A pool robot's lid needs a finger latch at its front edge. Take the pivot axis as datum: the lid has slots 4.2 mm wide for it, in cheeks 60.4 to 63.6 mm either side of the middle, and an opening 119 mm wide. The deck below has two ledges with their undersides 10.4 mm under the axis and their edges 1 mm ahead of it, beside windows 12 mm wide and 42 mm off the middle. A coil spring, 5 mm outside with 0.5 mm wire, stands 8 mm behind the axis and pushes up with 4 N shut and 8 N open. The finger pocket ends 45 mm ahead. Opening takes 16 degrees, and the lid pulls up with about 5 N. It lives in sun and pool water, and 30,000 are made a year.

The latch must feel light, hold 5 N and survive the sun, so it is one ASA moulding with its pivots and hooks formed on.

- The lip lies 39 mm ahead of the axis. With the spring 8 mm behind it, a finger needs 8 x 8 / 39 = 1.6 N at full opening.
- Each hook catches 2 mm under its ledge. A turn of 16 degrees moves the barb 10.5 x sin 16° = 2.9 mm, which frees it.
- Two hooks, 42 mm either side of the middle, keep the lid's edge level. The slope below each barb lets the lid snap shut.
- The pivots are 3.9 mm across and reach 64 mm from the middle, right through the cheeks.

The domed face is 2.5 mm thick and 118 mm wide. A small peg under the tail centres the spring. In the mould, a forked slide forms both barbs.

CAD program (CadQuery, mm):

```python
"""Latch. The pivot axis, the brief's datum, runs along y at x = 224, z = 282; the front is +x and up is +z."""

import math
import cadquery as cq

WALL = 2.5
TOP_Z = 303.3
DISH = [(-30, TOP_Z, 0), (25, TOP_Z, 0), (80, 302.2, 1.4), (135, 296.8, 6.8), (190, 291.8, 11), (245, 288.6, 13.8)]  # top of the lid: x, height in the middle, rise to the ridge
RIDGE_Y = 127
LATCH_HALF = 59
LATCH_X = 224
LATCH_Z = 282
HOOK_Y = 42
LEDGE_Z = 274
LATCH = [(220, LATCH_HALF, 3), (241, LATCH_HALF, 25), (260, 45, 12), (263, 0, 300)]
LATCH_CROWN = [(218, 290.7, -0.5), (234, 288.8, 2.6), (250, 286, 6), (266, 282.6, 7)]  # x, height of its edges, rise of its dome
LATCH_TAIL_Z = 285.4
LATCH_SPRING_X = 216
RIGHT, LEFT = -1, 1
SIDES = (RIGHT, LEFT)


def tan(degrees):
    return math.tan(math.radians(degrees))


def both(half):
    """An outline that is symmetric about y = 0, from its half."""
    return half[::-1] + [(x, -y, r) for x, y, r in half if y]


def outline(points, inset=0.0, z=0.0):
    """A closed convex outline through (x, y, corner radius), counterclockwise, moved inward by inset."""
    spots = [cq.Vector(x, y, 0) for x, y, _ in points]
    arcs = []
    for k, (_, _, radius) in enumerate(points):
        a = (spots[k] - spots[k - 1]).normalized()
        b = (spots[(k + 1) % len(spots)] - spots[k]).normalized()
        inward = (b - a).normalized()
        centre = spots[k] + inward * (radius / math.cos(a.getAngle(b) / 2))
        r = radius - inset
        ends = (centre + cq.Vector(a.y, -a.x, 0) * r, centre - inward * r, centre + cq.Vector(b.y, -b.x, 0) * r)
        arcs.append([(p.x, p.y) for p in ends])
    sketch = cq.Workplane("XY", origin=(0, 0, z)).moveTo(*arcs[-1][2])
    for start, mid, end in arcs:
        sketch = sketch.lineTo(*start).threePointArc(mid, end)
    return sketch.close()


def block(x0, x1, y0, y1, z0, z1):
    return cq.Workplane("XY", origin=(x0, y0, z0)).box(x1 - x0, y1 - y0, z1 - z0, centered=False)


def facing_down(x, y, z):
    return cq.Workplane(cq.Plane(origin=(x, y, z), xDir=(1, 0, 0), normal=(0, 0, -1)))


def under_arches(rows, half):
    """All that lies under a face through cross curves, each (x, heights of its evenly spaced control points)."""
    sections = []
    for x, heights in rows:
        points = [(half * (2 * k / (len(heights) - 1) - 1), z) for k, z in enumerate(heights)]
        section = cq.Workplane("YZ", origin=(x, 0, 0)).bezier(points).lineTo(half, 200).lineTo(-half, 200).close()
        sections.append(section.val())
    return cq.Workplane(obj=cq.Solid.makeLoft(sections))


def dish(t=0.0):
    """All that lies t under the lid's top, which falls toward the latch between two raised sides."""
    half = RIDGE_Y + 43
    return under_arches([(x, [z - t + sign * rise * (half / RIDGE_Y) ** 4 for sign in (1, -1, 1, -1, 1)]) for x, z, rise in DISH], half)


def latch_crown(t=0.0):
    """All that lies t under the domed face of the latch."""
    return under_arches([(x, [z - t + share * rise for share in (0, 0, 8 / 3, 0, 0)]) for x, z, rise in LATCH_CROWN], LATCH_HALF + 3)


def make_latch():
    rear, barb, top = LATCH[0][0], LEDGE_Z - 2.55, 296
    hook = [(LATCH_X + 1.2, top), (LATCH_X + 4.1, top), (LATCH_X + 3.6, barb - 4.4), (LATCH_X + 2.2, barb - 4.4), (LATCH_X - 1, barb - 0.6), (LATCH_X - 1, barb), (LATCH_X + 1.2, barb)]

    latch = outline(both(LATCH), -1, 278).extrude(top - 278).cut(latch_crown(WALL))
    latch = latch.union(block(rear, rear + WALL, -12, 12, LATCH_TAIL_Z, top))
    for side in SIDES:
        lug = facing_down(LATCH_X + 0.3, side * (LATCH_HALF - 1), top).rect(6.4, 4).extrude(top - LATCH_Z + 2.2, taper=0.8)
        sides = facing_down(LATCH_X, side * HOOK_Y, top).rect(20, 9.2).extrude(top - barb + 5, taper=0.6)
        arm = cq.Workplane("XZ", origin=(0, side * HOOK_Y, 0)).polyline(hook).close().extrude(5, both=True).intersect(sides)
        latch = latch.union(lug).union(arm)

    low = barb - 5
    rim = cq.Solid.makeLoft(
        [outline(both(LATCH), -0.15, low).val(), outline(both(LATCH), -0.15 + (top - low) * tan(0.6), top).val()],
        True,
    )
    latch = latch.intersect(latch_crown().intersect(cq.Workplane(obj=rim)))

    tail = block(LATCH_SPRING_X - 3, rear + 1, -12, 12, LATCH_TAIL_Z, top).intersect(dish(WALL + 0.05))
    spring_pin = facing_down(LATCH_SPRING_X, 0, LATCH_TAIL_Z).circle(3.6 / 2).extrude(1, taper=0.6)
    latch = latch.union(tail).union(spring_pin)
    for side in SIDES:
        pivot = cq.Workplane("XZ", origin=(LATCH_X, side * (LATCH_HALF - 1.5), LATCH_Z)).circle(3.9 / 2).extrude(-side * 6.5)
        latch = latch.union(pivot)
    return latch


result = make_latch()
```
